Four of these hold a 12 kg battery down on a robot's floor plate, two at the front and two at the rear.

- Datum: the foot of the battery's side wall, on the plate. The wall is upright.
- The battery's lid has a channel for each strap, 30.4 mm wide and open at the side. Its floor is 123 mm above the plate and it is 2 mm deep; nothing may stand out of it. The edge where its floor meets the side wall is rounded to a radius of 4 mm.
- The plate has an M5 thread 15 mm out from the side wall. The screw's head is 9.5 mm across.
- In a van the battery jumps at 3 g: 353 N, or 88 N on each strap.
- For a battery change only the rear two come off. The battery then slides out from under the front two.
- 1,200 a year, in a dry compartment.

A hoop over the whole battery would have to come off at every change. A Z-shaped clip with an open lip lets the battery slide out from under it.

The strap is 30 mm wide, for 0.2 mm of play on each side in the channel, and 2 mm thick, so the lip lies flush with the lid. The upright stands 0.2 mm off the wall, and the lip reaches 29.8 mm in. The foot has a 5.5 mm hole and runs 9 mm past it.

The worst case is all 88 N at the lip's tip, with no support from the battery's wall. The lever to the edge of the screw's head is 29.8 + 10.2 = 40 mm: 88 x 40 / 20 mm³ = 176 MPa, against 235 for S235. In aluminium sheet of this thickness the margin would be thin.

It is laser cut, bent twice, tumbled and zinc plated.

CAD program (build123d, mm):

```python
"""Battery strap. Its lip lies in a channel of the battery's lid; the front pair stays in place when the battery is changed.
The origin is on the plate, in the middle of the strap's width and halfway between the battery's side walls; the strap's wall stands at y = -92."""

import math
from build123d import *

BATTERY = (300, 184, 125)
STRAP_W = 30
STRAP_FOOT_Y = 107
STRAP_LIP = 30
STEEL_T = 2
UP = (0, 0, 1)
CUT = Mode.SUBTRACT


def outline(rows):
    """A polygon through (x, y) or (x, y, corner radius)."""
    with BuildSketch() as sketch:
        add(Face(Wire.make_polygon([row[:2] for row in rows])))
        for row in rows:
            if len(row) > 2:
                fillet(sketch.vertices().sort_by_distance((*row[:2], 0))[0], row[2])
    return sketch.sketch


def inset(rows, wall):
    """The rows moved to their left by a wall."""
    ways = [(Vector(b[:2]) - Vector(a[:2])).normalized() for a, b in zip(rows, rows[1:])]
    moved = []
    for row, before, after in zip(rows, [ways[0], *ways], [*ways, ways[-1]]):
        point = Vector(row[:2]) + Vector(UP).cross(before + after) * (wall / (1 + before.dot(after)))
        moved.append((point.X, point.Y, *(r - math.copysign(wall, before.cross(after).Z) for r in row[2:])))
    return moved


def strip(points, t):
    """The section of a bent sheet that lies left of the points, with an inside radius of one thickness."""
    turns = [(Vector(b) - Vector(a)).cross(Vector(c) - Vector(b)).Z for a, b, c in zip(points, points[1:], points[2:])]
    rows = [points[0], *((*p, 2 * t if turn > 0 else t) for p, turn in zip(points[1:], turns)), points[-1]]
    return outline(rows + inset(rows, t)[::-1])


def disc(d, at=(0, 0)):
    return Pos(*at) * Face(Wire.make_circle(d / 2))


def pad(sketch, z0, z1, mode=Mode.ADD, plane=Plane.XY):
    extrude(plane.offset(z0) * sketch, z1 - z0, dir=plane.z_dir, mode=mode)


def pierce(d, points, z0, z1, plane=Plane.XY):
    extrude([plane.offset(z0) * disc(d, p) for p in points], z1 - z0, dir=plane.z_dir, mode=CUT)


side, high = -BATTERY[1] / 2 - 0.2, BATTERY[2] - STEEL_T
with BuildPart() as part:
    pad(strip([(-STRAP_FOOT_Y - 9, 0), (side, 0), (side, high), (side + STRAP_LIP, high)], STEEL_T), -STRAP_W / 2, STRAP_W / 2, plane=Plane.YZ)
    pierce(5.5, [(0, -STRAP_FOOT_Y)], 0, STEEL_T)

result = part.part
```
